The fixed internal gear of a 5:1 planetary stage is yours. Three planets of 27 teeth, module 0.6, 20° pressure angle, circle a sun of 18 teeth at a 13.5 mm radius. Their teeth are 0.015 mm thinner than standard, and we want 0.03 mm of backlash in the finished mesh.

The gear sits in a steel housing, 60 mm square outside, with a 50 H6 bore, against a shoulder of 46 mm bore. Measured rearward from that shoulder, the planets' teeth run from 1.0 to 10.9 mm, and a rotating plate 42.5 mm across starts at 11.5 mm. At assembly, a carrier 41 mm across passes through the gear from behind.

A jammed chain puts 20 N m on it. It runs in grease. The shop broaches but cannot grind tooth flanks. We build 3,000 gearboxes a year, with one such gear in each.

The tooth count follows from the others: 18 + 2 × 27 = 72. The tips then lie on 42 mm, which lets the 41 mm carrier through.

Since flanks cannot be ground, hardening after cutting would leave its distortion in the teeth. I use 42CrMo4, quenched and tempered first, then turned and broached. Both ends are open, so the broach runs right through. The outside is ground last, true to the teeth.

The gear is 11 mm wide. It covers the planets' full width and stays 0.5 mm off the rotating plate. The press fit alone carries the torque, so no key weakens the 2.7 mm rim. The outside is 50.06 mm at the top of its tolerance. With 0.027 mm of interference at worst, about 7.7 MPa on 1,570 mm² and friction of 0.1 hold 30 N m. Teeth thinned by 0.025 mm start with 0.04 mm of backlash, and pressing in takes about 0.01 mm.

CAD program (CadQuery, mm):

```python
"""Ring gear. Open at both ends, so that the broach runs through. Its press fit alone carries the torque into the housing."""

from math import acos, cos, degrees, pi, radians, sin, tan
import cadquery as cq

EDGE, LEAD_IN = 0.3, 0.5  # broken edges, and chamfers of seats and spigots


def polar(radius, angle):
    return radius * cos(radians(angle)), radius * sin(radians(angle))


MODULE = 0.6
PRESSURE_ANGLE = 20
SUN_TEETH = 18
PLANET_TEETH = 27
RING_THINNING = 0.025
RING_TEETH = SUN_TEETH + 2 * PLANET_TEETH
RING_W = 11
RING_OD = 50
RING_PRESS = 0.06  # the top of an s6 seat in the housing's H6 bore
RING_BORE = MODULE * (RING_TEETH - 2)


def flank(teeth, thinning, low, high, count):
    """(radius, half angle) along an involute tooth from radius low to high."""
    pitch_r = MODULE * teeth / 2
    base_r = pitch_r * cos(radians(PRESSURE_ANGLE))
    involute = lambda r: tan(acos(base_r / r)) - acos(base_r / r)
    low = max(low, base_r)
    radii = [low + (high - low) * (k / (count - 1)) ** 1.3 for k in range(count)]
    return [(r, degrees((pi * MODULE / 2 - thinning) / (2 * pitch_r) + involute(pitch_r) - involute(r))) for r in radii]


def gaps(teeth, thinning, width):
    """The involute tooth gaps of an internal spur gear, with a gap on +x."""
    root_r = MODULE * (teeth / 2 - 1)
    tip_r = MODULE * (teeth / 2 + 1.25)
    side = flank(teeth, -thinning, root_r, tip_r, 3)
    left = [polar(r, half) for r, half in side]
    right = [polar(r, -half) for r, half in side]
    gap = (
        cq.Workplane("XY")
        .moveTo(*polar(root_r - MODULE, -side[0][1]))
        .lineTo(*right[0])
        .threePointArc(right[1], right[2])
        .threePointArc((tip_r, 0), left[2])
        .threePointArc(left[1], left[0])
        .lineTo(*polar(root_r - MODULE, side[0][1]))
        .close()
        .extrude(width)
        .val()
    )
    return cq.Workplane("XY").polarArray(0, 0, 360, teeth).eachpoint(lambda loc: gap.moved(loc))


ring_gear = (
    cq.Workplane("XY")
    .circle((RING_OD + RING_PRESS) / 2)
    .extrude(RING_W)
    .edges("%CIRCLE")
    .chamfer(LEAD_IN)
    .faces(">Z")
    .workplane()
    .hole(RING_BORE)
    .edges("%CIRCLE")
    .edges(cq.selectors.RadiusNthSelector(0))
    .chamfer(EDGE)
    .cut(gaps(RING_TEETH, RING_THINNING, RING_W))
)

result = ring_gear
```
